An engine bay in an amphibious vehicle has a round hand hole in each side wall, shut by a flat cover 226 mm across. The seal between wall and cover is what we need here. From the hole's centre, the opening is 170 mm in diameter and six M6 screws sit evenly on a 200 mm circle. Outside there is splashed water and mud; inside there may be engine oil and petrol vapour. The cover comes off for spark plug service and goes back with the same seal. Quantity is 50 a year.

Oil and petrol vapour on one side decide the rubber: NBR. A flat ring cut by laser from sheet needs no groove in the thin wall or cover, and no mould.

It fills the whole face, 226 outside and 170 inside, so the cover lies flat and doesn't bend over a narrow seal when the screws are tightened. The six 7 mm screw holes leave 11.5 mm of unbroken rubber toward the opening and 9.5 mm outside, and the screws keep the ring in place while the cover is refitted. It is 2 mm thick. Squeezed to 1.7 mm, it is 15% compressed, enough to follow a painted sheet, but the six screws can't do that to solid rubber. So wide and thin a ring has little room to bulge: at 60 Shore A it takes about 25 MPa on 17 200 mm², or 70 kN a screw, and an M6 screw gives about 9 kN. The cover would dip at the screws and hardly press between them. Before the ring is made, its sheet must therefore change from solid NBR to closed-cell NBR sponge, also 2 mm thick, and free of PVC if a laser cuts it. That takes less than 0.1 MPa, or 0.3 kN a screw: a third of a turn after the cover touches, with medium threadlocker to hold screws so lightly tightened.

CAD program (build123d, mm):

```python
"""Side gasket."""

from math import cos, radians, sin
from build123d import *

def polar(diameter, count, start=0):
    return [(diameter / 2 * cos(radians(start + 360 * k / count)), diameter / 2 * sin(radians(start + 360 * k / count))) for k in range(count)]


HAND_HOLE = 170
HAND_COVER = 226
HAND_PCD = 200
RUBBER_T = 2
UP = (Align.CENTER, Align.CENTER, Align.MIN)


def holes(plane, points, diameter, depth):
    """Cuts holes that start on the plane and run against its normal."""
    for point in points:
        extrude(Face(Wire.make_circle(diameter / 2, plane.shift_origin(plane.from_local_coords(point)))), depth, dir=-plane.z_dir, mode=Mode.SUBTRACT)


thickness = RUBBER_T
bore = HAND_HOLE

with BuildPart() as cover:
    Cylinder(HAND_COVER / 2, thickness, align=UP)
    if bore:
        Hole(bore / 2)
    holes(Plane.XY.offset(thickness), polar(HAND_PCD, 6), 7, thickness)

result = cover.part
```
